We need the piece that ends the travel of an actuator's shaft after exactly 90°.

Datum: the shaft's axis, and the 20 mm shoulder on which the piece sits. Above the shoulder the shaft is a 14.2 mm square, 14 mm high, its corners turned to 18 mm. Two M6 stop screws come in side by side from the same side. Their axes are 9.5 mm left and right of the shaft's axis and 10 mm above the shoulder; their flat 4.8 mm tips stand 14.5 mm short of the plane through the shaft's axis. One screw stops each end.

The piece turns in a round recess of 40 mm diameter, under a washer 14.5 mm above the shoulder. At 8 bar the shaft delivers 60 N m against a screw, thousands of times a year. We make 6,000 actuators a year.

At 9.5 mm from the axis, 60 N m becomes 6.3 kN. On a 4.8 mm tip that is 348 MPa, so the cam is steel, hardened. One outline runs through its whole height, which suits pressing and sintering at this volume.

Two flat faces stand 14.5 mm from the axis and at right angles, so each meets its screw squarely 90° apart. The lobe's 19 mm radius makes the faces long enough to cover the whole tips, and clears the recess by 1 mm. Away from the lobe a 24 mm hub is enough round the square.

The hole is 14.4 mm square, with corners cut back to 18.6 mm diameter and rounded R1. They stay clear of the shaft's corners and start no cracks in hardening. The play this leaves, about 1° each way, is taken up when the screws are set. Height is 14.3 mm, just under the washer.

CAD program (FreeCAD, mm):

```python
"""Stop cam."""

import math

import FreeCAD as App
import Part
from FreeCAD import Vector

STOP_TIP = 14.5
CAM_H = 14.3
CAM_R = 19
CAM_HUB_D = 24
CAM_SQUARE = 14.2
CAM_CORNERS = 18
CAM_FILLET, CAM_RELIEF = 1, 0.3  # the round corners of its hole stand clear of the shaft's


def upright_edges(shape):
    return [e for e in shape.Edges if e.BoundBox.ZLength > CAM_H / 2]


# two stop faces, a quarter turn apart
hub_r = CAM_HUB_D / 2
stop_end = math.sqrt(CAM_R**2 - STOP_TIP**2)
half = math.sqrt(hub_r**2 / 2 - STOP_TIP**2 / 4)
near, far = -STOP_TIP / 2 + half, -STOP_TIP / 2 - half  # where the flanks meet the hub
c45 = math.cos(math.radians(45))

p1 = Vector(stop_end, -STOP_TIP, 0)
p2 = Vector(-STOP_TIP, stop_end, 0)
p3 = Vector(-STOP_TIP, 0, 0)
p4 = Vector(far, near, 0)
p5 = Vector(near, far, 0)
p6 = Vector(0, -STOP_TIP, 0)
profile = Part.Wire([
    Part.Arc(p1, Vector(CAM_R * c45, CAM_R * c45, 0), p2).toShape(),
    Part.LineSegment(p2, p3).toShape(),
    Part.LineSegment(p3, p4).toShape(),
    Part.Arc(p4, Vector(-hub_r * c45, -hub_r * c45, 0), p5).toShape(),
    Part.LineSegment(p5, p6).toShape(),
    Part.LineSegment(p6, p1).toShape(),
])
lobe = Part.Face(profile).extrude(Vector(0, 0, CAM_H))
lobe = lobe.makeFillet(CAM_FILLET, upright_edges(lobe))

side = CAM_SQUARE + 0.2
hole = Part.makeBox(side, side, CAM_H, Vector(-side / 2, -side / 2, 0))
hole = hole.common(Part.makeCylinder(CAM_CORNERS / 2 + CAM_RELIEF, CAM_H))
hole = hole.makeFillet(CAM_FILLET, upright_edges(hole))

cam = lobe.cut(hole)

result = cam
Part.show(result)
```
